We need the sliding catch of a ratchet lock that holds a prosthetic leg on its wearer. Datum: where the pin's upright axis z crosses the catch's sliding axis y, in mm. It slides in a 12 bore, open at +y. A spring, 6.5 outside and 4.9 inside, pushes it toward +y from y = -8.5. A button with an M5 thread seats on it at y = 12; pressing moves it 1.8 toward -y and must free the pin. The pin is 7.8 across its teeth, 4.8 between them, pitch 3.5. Going down it must push the catch aside; pulled up with 500 N it must hold. Fully home, a tooth's flat upper face stands at z = -0.2. A 12 guide tube ends above at z = 3.4. An M3 screw along x, at y = 4.2 and z = 0, comes in from the +x side with its tip at x = 3.5, and is there to limit the travel. Sweat and grit get in. 150 a year.

It slides in a round bore, so it is turned, to 11.92 mm for 0.08 mm of play. Hardened 420 stainless keeps the catch's edge sharp in sweat.

The pin passes through an 8.5 mm hole set 1.8 mm off its axis. At rest the hole's edge overlaps a tooth by 1.45 mm; pressed home, the hole is concentric and clears the pin. A 500 N pull on about 10 mm² of overlap is 50 MPa. An 82° cone above the edge turns the pin's push into sideways motion, and a 0.5 mm land keeps the edge from being a knife.

The top is cut flat at z = 3, to pass under the guide tube. That also stops it turning and lets it in one way up only.

A slot 3.2 mm wide and 4.8 mm long takes the M3 screw and ends the stroke at 0 and 1.8 mm. A 4.6 mm peg centres the spring, and an M5 stud takes the button.

The model, in build123d:

```python
"""Lock shuttle. The pawl of the lock. It lies along Y; the pin passes along Z. Its flat slides in under the pin guide, one way up only"""

import math
from build123d import *

HOUSING_D = 50
SHUTTLE_BORE, SHUTTLE_D, SHUTTLE_Y = 12, 11.92, (-8.5, 12)
WEB_Z, FLAT_END, FLAT_ROOT = (0.4, 3), 8.5, 0.5
CATCH_D = 8.5
CATCH_Y = 1.8
CATCH_LAND = 0.5
CATCH_ANGLE = 82
STROKE = CATCH_Y  # pressed home, the catch lies in line with the pin
SPRING_PEG = (4.6, 2.5)
STUD_D = 5
STUD_L = 7
STUD_RELIEF = (3.8, 1.6)
KEEPER_D = 3
KEEPER_X, KEEPER_Y, KEEPER_SLOT = 3.5, 4.2, 3.2  # its tip stands in a slot of the shuttle
LEAD_IN = 0.5
TOP = (Align.CENTER, Align.CENTER, Align.MAX)


def tan(degrees):
    return math.tan(math.radians(degrees))


def outline(corners):
    """A flat face through corners (x, y) or (x, y, radius)."""
    with BuildSketch() as sketch:
        with BuildLine():
            FilletPolyline([c[:2] for c in corners], radius=[c[2] if len(c) > 2 else 0 for c in corners], close=True)
        make_face()
    return sketch.sketch


def stud_corners(shoulder, d, length, relief):
    """A male thread above a shoulder, with its run-out groove and end chamfer."""
    lead = (d - relief[0]) / 2
    return [(relief[0] / 2, shoulder), (relief[0] / 2, shoulder + relief[1]), (d / 2, shoulder + relief[1]), (d / 2, shoulder + length - lead), (d / 2 - lead, shoulder + length), (0, shoulder + length)]


CATCH_R = CATCH_D / 2 - CATCH_Y  # of the catch's edge, from the pin's axis
CATCH_MOUTH = 2 * (CATCH_R + (WEB_Z[1] - WEB_Z[0] - CATCH_LAND) * tan(CATCH_ANGLE / 2))
KEEPER_SLOT_Y = (KEEPER_Y + (KEEPER_SLOT - KEEPER_D) / 2, KEEPER_Y + STROKE - (KEEPER_SLOT - KEEPER_D) / 2)  # centres of its ends


def shuttle_corners():
    """Corners (r, y) from the spring's peg to the shoulder for the button."""
    r, (near, far), (peg, peg_l) = SHUTTLE_D / 2, SHUTTLE_Y, SPRING_PEG
    return [(peg / 2 - LEAD_IN, near - peg_l), (peg / 2, near - peg_l + LEAD_IN), (peg / 2, near), (r - LEAD_IN, near), (r, near + LEAD_IN), (r, far)]


body = shuttle_corners()
with BuildPart() as shuttle:
    revolve(outline([(0, body[0][1]), *body, *stud_corners(SHUTTLE_Y[1], STUD_D, STUD_L, STUD_RELIEF)]), Axis.Y)
    with BuildSketch(Plane.YZ):  # flat
        with Locations((FLAT_END, WEB_Z[1])):
            RectangleRounded(HOUSING_D, SHUTTLE_BORE, FLAT_ROOT, align=(Align.MAX, Align.MIN))
    extrude(amount=SHUTTLE_BORE, both=True, mode=Mode.SUBTRACT)
    with BuildSketch(Plane.XY.offset(WEB_Z[0])):  # room for the teeth under the catch
        with Locations((0, CATCH_Y / 2)):
            SlotCenterToCenter(CATCH_Y, CATCH_D, rotation=90)
    extrude(amount=-SHUTTLE_BORE, mode=Mode.SUBTRACT)
    with Locations((0, CATCH_Y, WEB_Z[1])):
        Cylinder(CATCH_D / 2, SHUTTLE_BORE, mode=Mode.SUBTRACT)
    with Locations((0, 0, WEB_Z[1])):  # ramp, on which the teeth push it aside
        Cone(CATCH_R, CATCH_MOUTH / 2, WEB_Z[1] - WEB_Z[0] - CATCH_LAND, align=TOP, mode=Mode.SUBTRACT)
    with BuildSketch(Plane.YZ.offset(KEEPER_X - 1)):  # slot for the keeper screw, which ends the stroke both ways
        with Locations((sum(KEEPER_SLOT_Y) / 2, 0)):
            SlotCenterToCenter(KEEPER_SLOT_Y[1] - KEEPER_SLOT_Y[0], KEEPER_SLOT)
    extrude(amount=SHUTTLE_BORE, mode=Mode.SUBTRACT)

result = shuttle.part
```
